- Lets a track unit's outer bar swing on two bearings inside its drive wheel.
- All positions from the outer bearing's outer face, positive inward.
- Bearings: bore 6 mm, inner rings 8.2 mm across, at 0 to 5 and 9 to 14. They must slide on by hand.
- Bar: plastic, with a blind round seat of 7.97 mm. Its mouth, with a 0.3 mm chamfer, is at −1 and its floor at −7. There is no access from outside.
- A flanged M3 × 6 screw, flange 6.9 mm, retains the inner bearing with 0.15 mm of end play.
- A side knock on the unit bends the joint with 0.65 N m.
- It swings about 12° in all, in dry rooms. The shop needs 40 a year.

The bar gives no access from outside, so the axle is held by a press fit from the inner side. It is turned from stainless 303 bar in two diameters.

The 8 mm root is knurled and 7 mm long. It presses to the floor of the seat and stands 1 mm proud, so its shoulder meets the outer bearing's inner ring and clears the outer ring. Over about 5.4 mm of contact, 0.65 N m gives a peak pressure near 17 MPa on the plastic.

The shank is 5.98 mm across, so the bearings slide on by hand. Its 14.15 mm length lets the screw seat on steel and leaves the 0.15 mm of play. The M3 thread is 7.5 mm deep, and its drilling ends before the shoulder. There the solid section sees 650 / 21 mm³ = 31 MPa.

The model, in CadQuery:

```python
"""Pivot axle."""

import math
import cadquery as cq

DRILL_POINT = 0.3  # of its diameter, at 118 degrees
TRACK_IN = 51.5
PIVOT_BEARING = (6, 13, 5, 8.2)  # 686: bore, outside, width, inner ring
PIVOT_SEATS = (4.5, 13.5)  # the bearings' inner faces, from the wheel's inner face
BAR_IN = 73
BAR_T = 5
BAR_SKIN = 1
PIVOT_ROOT = 8
SLIP = 0.02  # the axles are turned so much under their bearings' bores, which slide on by hand
STUD_TAP, STUD_DRILL, STUD_CENTRE, STUD_CHAMFER, STUD_EDGE = 7.5, 9, 3.3, 0.3, 0.1  # M3 in the free end: depths of thread and drill, its mouth; chamfers
END_PLAY = 0.15  # between the inner bearing and the screw's flange
PIVOT_IN = TRACK_IN + PIVOT_SEATS[0] - END_PLAY
PIVOT_OUT = TRACK_IN + PIVOT_SEATS[1] + PIVOT_BEARING[2]
BAR_OUT = BAR_IN + BAR_T
PIVOT_AXLE = (PIVOT_BEARING[0] - SLIP, PIVOT_OUT - PIVOT_IN, PIVOT_ROOT, BAR_OUT - BAR_SKIN - PIVOT_OUT)


def stud(d, length, root, root_length):
    """z = 0 is the shoulder. The knurled root, toward -z, is pressed to the floor of its seat; a screw seats on the shank's end"""
    r, big, cone = d / 2, root / 2, math.tan(math.radians(30))
    return (
        cq.Workplane("XZ")
        .polyline([
            (0, -root_length), (big - STUD_CHAMFER, -root_length), (big, STUD_CHAMFER - root_length),
            (big, -STUD_EDGE), (big - STUD_EDGE, 0), (r, 0),
            (r, length - STUD_CHAMFER), (r - STUD_CHAMFER, length),
            (STUD_CENTRE / 2, length), (1.5, length - (STUD_CENTRE / 2 - 1.5) / cone),
            (1.5, length - STUD_TAP), (1.25, length - STUD_TAP),
            (1.25, length - STUD_DRILL), (0, length - STUD_DRILL - 2.5 * DRILL_POINT),
        ])
        .close()
        .revolve(360, (0, 0, 0), (0, 1, 0))
    )


result = stud(*PIVOT_AXLE)
```
